This is one blade of a two-bladed, 30 x 12 in lifting propeller that turns clockwise seen from above, at up to 4,300 rpm, and gives 75 N of lift per blade. It swings on an 8 mm pin, 30 mm from the rotor's shaft, in a bronze bush 12 mm outside and 6.5 mm long; the space for its root is 6.5 mm high. The hub's centre block has a flat face 16.4 mm from the pin and 32 mm wide, and the blade must fold past 90 degrees to both sides before it stops there. The next rotor's shaft is 814 mm away. Stones, stubble and farm chemicals are normal, and 1,800 are used a year.

At 4,300 rpm a blade of this size pulls on its pin with about 2.4 kN, so the root decides more than the tip. I mould it in PA6 with 30% glass round the bronze bush; 1,800 a year pay for the tool, and a broken blade stays cheap.

The eye is 32 mm across, which clears the hub's block by 0.4 mm. The neck is 31 mm wide, so it swings past 90 degrees and stops on the block at about 93. It runs into the airfoil without a step. Its section of about 160 mm² sees 15 MPa from the pull alone; with the lift's bending I estimate 35 to 39 MPa, still to be tested.

The chord grows to 68 mm at 125 mm radius and falls to 15 mm at the tip, 381 mm out. From 100 mm outward the angle falls from 19.5 to 7.5 degrees, and the trailing edge stays 0.9 mm thick so that the mould fills.

CAD program (CadQuery, mm):

```python
"""Blade CW."""

import cadquery as cq
from math import radians, sqrt, tan

PIVOT_R = 30
BLADE_ROOT_T = 6.5
BLADE_EYE_D = 32
BLADE_BUSH_D = 12
BLADE_ROWS = ((PIVOT_R, 31, 15.5, 5.7, 0, 5), (48, 31, 15.5, 5.7, 0, 5), (64, 33, 16, 5.9, 5, 4.2), (82, 44, 18, 6, 14, 2.2), (100, 60, 22, 5.4, 19.5, 0.9),
              (125, 68, 25, 4.6, 18.5, 0.9), (170, 64, 24, 4.2, 15, 0.9), (240, 52, 19, 3.6, 11.5, 0.9), (310, 38, 13, 2.8, 9, 0.9),
              (355, 28, 8, 2.2, 8, 0.9), (381, 15, 1, 1.6, 7.5, 0.9))
CAMBER = 0.03


def blade_height(row, s):
    """Height of the camber line at the share s of the chord."""
    _, chord, lead, _, angle, _ = row
    return (lead - s * chord) * tan(radians(angle)) + 4 * CAMBER * min(angle / 5, 1) * chord * s * (1 - s)


def blade_rows(count=55):
    """Rows at even steps, on a smooth curve through the listed ones."""
    rows, out = BLADE_ROWS, []
    rates = [[(q - p) / (b[0] - a[0]) for p, q in zip(a, b)] for a, b in zip(rows, rows[1:])]
    slopes = [rates[0], *([2 * p * q / (p + q) if p * q > 0 else 0 for p, q in zip(a, b)] for a, b in zip(rates, rates[1:])), rates[-1]]
    for i in range(count):
        radius = rows[0][0] + (rows[-1][0] - rows[0][0]) * i / (count - 1)
        k = max(j for j in range(len(rates)) if rows[j][0] <= radius)
        h = rows[k + 1][0] - rows[k][0]
        t = (radius - rows[k][0]) / h
        out.append([(1 + 2 * t) * (1 - t) ** 2 * a + t * (1 - t) ** 2 * h * p + t * t * (3 - 2 * t) * b + t * t * (t - 1) * h * q
                    for a, b, p, q in zip(rows[k], rows[k + 1], slopes[k], slopes[k + 1])])
    return out


def blade_face(row, side):
    """Upper (1) or lower (-1) line of an airfoil, from its front edge at +y to the trailing edge; x counts from the pivot."""
    radius, chord, lead, thick, _, tail = row

    def point(s):
        half = 1.3 * (thick - 0.35 * tail) * sqrt(s) * (1 - s) + tail / 2 * s
        return cq.Vector(radius - PIVOT_R, lead - s * chord, blade_height(row, s) + side * half)
    return cq.Edge.makeSpline([point((k / 6) ** 2) for k in range(7)], parameters=list(range(7)))


def blade_section(row):
    upper, lower = blade_face(row, 1), blade_face(row, -1)
    return cq.Wire.assembleEdges([upper, cq.Edge.makeLine(upper.endPoint(), lower.endPoint()), lower])


def blade_eye():
    """Its rim is crowned, for draft to both sides."""
    r, z = BLADE_EYE_D / 2, BLADE_ROOT_T / 2
    return (
        cq.Workplane("XZ")
        .moveTo(r - 0.4, z)
        .lineTo(0, z)
        .lineTo(0, -z)
        .lineTo(r - 0.4, -z)
        .threePointArc((r, 0), (r - 0.4, z))
        .close()
        .revolve(360, (0, 0, 0), (0, 1, 0))
    )


def make_blade_ccw():
    """Origin on the pivot, round which it is moulded on a bush."""
    bush = cq.Workplane("XY").circle(BLADE_BUSH_D / 2).extrude(BLADE_ROOT_T, both=True)
    return (
        cq.Workplane(obj=cq.Solid.makeLoft([blade_section(row) for row in blade_rows()]))
        .union(blade_eye())
        .cut(bush)
    )


result = make_blade_ccw().mirror("XZ")
```
